This cover closes the step between a round robot's lower body and its narrower waist. Two like halves, front and rear, make the ring; 200 halves a year.

Datum: the robot's vertical axis, at the joint with the lower body.
- Lower body: outer radius 276 mm, 3 mm thick, bonded to this part. A backing strip of radius 272.1 reaches 13 mm up inside the joint, but only 5 mm up within 12° of the half's middle, where the sensor noses pass. It runs on behind the gap between the halves.
- The waist cover stands on a level face 33 mm up, at radius 232 to 235. Two M4 brackets for it sit at radius 217, 55° to each side of the half's middle.
- Four sensor noses, 10 mm across, look out 12 mm up, 15 and 45 mm to each side.
- Sensors inside reach 24 mm up. Frame and boards fill the room within radius 195.
- A sprayer's foot presses inward with 50 N where the halves meet, 6.5 mm up.
- Disinfectant mist, knocks from luggage.

At 200 halves a year a mould of this width wouldn't pay. I form a full ring in ABS over one simple tool. Drawing adds about a fifth to the sheet's area, so 3 mm sheet would end near 2.5 mm; I start from 4 mm to keep a 3 mm wall. A 0.5 mm slitting saw cuts the ring in two and takes out just the gap between the halves, so 100 formings give both. A router then trims the rim and the opening, and a jig places the holes.

Forming shapes the section. The side leans in by 2 mm over its 33 mm height, about 3.5°, so it releases from the tool. The upper edge has a 20 mm outer radius, which keeps the sheet from thinning at a sharp corner and takes knocks better.

The top is flat from radius 255 in to the opening at 207. That gives the waist a level seat and leaves the frame 12 mm of room. Two 4.5 mm holes take the waist brackets, and four 12 mm ports clear the sensor noses by 1 mm all round.

The lower edge butts on the body's. The backing strip carries that bond and also supports the wall behind the sprayer's foot.

The part in OpenSCAD (millimetres):

```openscad
// Shoulder, front half. Z = 0 is the floor under the robot; the joint with the
// lower body is at Z = 352. The front is toward -Y.

$fn = 96;
ROUND_FN = 360; // large radii
eps = 0.01;

CLEAR_M4 = 4.5;
WALL = 3; // formed ABS covers
OVERRUN = 6; // a forming tool runs on beyond the trimmed edge
BOND = 0.2; // adhesive line
SEAM = 0.5; // gap between covers
BOWL_R = 276;
BOWL_Z = 352;
SHOULDER_R = 274;
SHOULDER_TOP = 385;
SHOULDER_EDGE = 20;
SHOULDER_OPENING = 414;
PORT_D = 12; // ultrasonic senders and receivers
PORT_Z = 364;
PORT_DEPTH = 14;
SONAR_PITCH = 30;
PORT_X = [for (k = [0:3]) SONAR_PITCH * (k - 1.5)];
WAIST_R = 235;
TAB_HOLE = 15;
TAB_ANGLES = [215, 325];
TAB_R = WAIST_R - WALL - 0.15; // clear of the sprayers

// A round forming from its open rim [radius, z] to its flat crown;
// with inset, the room in it, which runs past the rim.
module dish(rim, crown, edge, inset = 0) {
    slope = (crown[0] - rim[0]) / (crown[1] - rim[1]);
    lean = atan(-slope);
    top = crown[1] - inset;
    bottom = rim[1] - (inset > 0 ? OVERRUN : 0);
    top_r = rim[0] + slope * (top - rim[1]) - inset;
    bottom_r = rim[0] + slope * (bottom - rim[1]) - inset;
    r = edge - inset;
    arc_x = top_r - r * (1 - sin(lean)) / cos(lean);
    steps = 32;

    rotate_extrude($fn = ROUND_FN)
        polygon(concat(
            [[0, bottom], [bottom_r, bottom]],
            [for (i = [0:steps])
                let (a = lean + (90 - lean) * i / steps)
                [arc_x + r * cos(a), top - r + r * sin(a)]],
            [[0, top]]
        ));
}

module shoulder_dish(inset = 0) {
    dish([BOWL_R, BOWL_Z + BOND / 2], [SHOULDER_R, SHOULDER_TOP], SHOULDER_EDGE, inset);
}

module front_half() {
    translate([-300, -300, 0])
        cube([600, 300 - SEAM / 2, 1100]);
}

module shoulder() {
    difference() {
        intersection() {
            difference() {
                shoulder_dish();
                shoulder_dish(WALL);
                translate([0, 0, SHOULDER_TOP - WALL - eps])
                    cylinder(d = SHOULDER_OPENING, h = WALL + 2 * eps, $fn = ROUND_FN);
            }
            front_half();
        }

        for (a = TAB_ANGLES)
            rotate([0, 0, a])
                translate([TAB_R - TAB_HOLE, 0, SHOULDER_TOP - WALL - eps])
                    cylinder(d = CLEAR_M4, h = WALL + 2 * eps);

        for (x = PORT_X)
            translate([x, PORT_DEPTH - BOWL_R, PORT_Z])
                rotate([90, 0, 0])
                    cylinder(d = PORT_D, h = PORT_DEPTH);
    }
}

shoulder();
```
